- Job: carry the overhanging end of a glass cutting table's deck frame.
- Datum: the outer side face of a steel girder, 160 mm high and 4 mm in the wall. The stringer starts there and runs straight out.
- On top of it lie two cross ribs, each 40 mm wide, with their middles 214 and 698 mm from the datum. Their undersides are level with the girder's top.
- The deck's edge trim begins at 718 mm. Nothing may reach past that.
- Load: glass of 660 kg spread over 3.7 x 2.6 m puts up to 450 N on the end rib and 850 N on the nearer one. Assume one stringer takes it all.
- The deck should stay flat within about 0.5 mm.
- Indoors, with glass chips about; painted frame.
- 120 a year.

This is a cantilever that has to be stiff more than strong. I use 80 x 80 x 3 mm S235 square tube, sawn to length, welded to the girder and painted with the frame.

With 450 N at the end rib and 850 N at the nearer one, the stress at the girder is (450 x 698 + 850 x 214) / 22,000 = 23 N/mm². By the tube's own bending the end rib sinks 450 x 698³ / (3 x 210,000 x 878,000) + 850 x 214² x (3 x 698 - 214) / (6 x 210,000 x 878,000) = 0.34 mm. That would be within the flatness asked for if the girder held the root stiffly.

Its side wall alone does not. Without gussets the stringer's lower wall pushes with 496,000 / 77 = 6,400 N on the middle of the girder's side wall, which is 4 mm thick and spans 152 mm. Taken as a clamped strip 232 mm wide, that wall gives 6,400 x 152³ / (192 x 210,000 x 1,240) = 0.45 mm, and the end rib drops by a further 0.45 x 698 / 77 = 4 mm, far over the 0.5 mm allowed. So two gussets of 6.35 mm plate stand under the stringer, 75 mm high at the girder and 80 mm long, welded to both tubes. They lead the push to the girder's lower edge, past the soft middle of its wall. With an arm of about 150 mm the push there is 496,000 / 150 = 3,300 N, and the girder's lower wall takes it edge on, giving 3,300 x 80 / (210,000 x 4 x 80) = 0.004 mm. That lowers the end rib by 0.004 x 698 / 150 = 0.02 mm. Measured from the girder, the end rib sinks 0.34 + 0.02 = 0.36 mm, within the flatness asked for; the girder's own twist is not in this sum.

The gussets are 60 mm apart, on the flat of the lower wall just inside its rounded corners. There the front one also clears the base's pivot cheek by 7 mm when the table lies level. Their tips are 5 mm blunt, so that they do not burn away in welding.

The upper wall is 718 mm long, so it lies under the full width of the end rib and stops where the trim begins. The free end is sawn at 45 degrees, which leaves the lower wall at 638 mm. The open mouth then looks outward and down, so chips do not settle in it. The rib is carried by the upper wall, which the bevel leaves whole. Apart from the two saw cuts the tube needs no machining.

The model, in OpenSCAD:

```openscad
// Wing stringer.

$fn = 96;

POST_TUBE = [80, 80, 3];
GIRDER_TUBE = [80, 160, 4];
BASE_X = 1440;
LENGTH = 4440;
RIM = 22;
INNER_X = LENGTH / 2 - RIM;
WING_X = BASE_X + GIRDER_TUBE[0] / 2;
PLATE_6 = 6.35;
GUSSET = [80, 75, 5];  // length, height at the girder, blunt tips; on the flat of the lower wall
GUSSET_PITCH = 60;

WING_LENGTH = INNER_X - WING_X - POST_TUBE[1] / 2;

eps = 0.01;

module rounded_rectangle(width, height, radius) {
    offset(r = radius)
        square([width - 2 * radius, height - 2 * radius], center = true);
}

module tube_section(width, height, wall) {
    difference() {
        rounded_rectangle(width, height, 2 * wall);
        rounded_rectangle(width - 2 * wall, height - 2 * wall, wall);
    }
}

module gusset() {
    length = GUSSET[0];
    height = GUSSET[1];
    tip = GUSSET[2];
    under = -POST_TUBE[1] / 2;
    rotate([90, 0, 0])
        linear_extrude(PLATE_6, center = true)
            polygon([
                [0, under + eps],
                [0, under - height],
                [tip, under - height],
                [length, under - tip],
                [length, under + eps]
            ]);
}

// everything beyond the 45 degree cut at the outer end
module mitre() {
    reach = POST_TUBE[1] / 2 + 1;
    end = WING_LENGTH + POST_TUBE[1] + 1;
    rotate([90, 0, 0])
        linear_extrude(POST_TUBE[0] + 2, center = true)
            polygon([
                [WING_LENGTH - reach, -reach],
                [end, -reach],
                [end, reach],
                [WING_LENGTH + reach, reach]
            ]);
}

difference() {
    union() {
        rotate([90, 0, 90])
            linear_extrude(WING_LENGTH + POST_TUBE[1])
                tube_section(POST_TUBE[0], POST_TUBE[1], POST_TUBE[2]);
        // gussets, which lead the lower wall's push to the girder's lower edge
        for (y = [-GUSSET_PITCH / 2, GUSSET_PITCH / 2])
            translate([0, y, 0])
                gusset();
    }
    mitre();
}
```
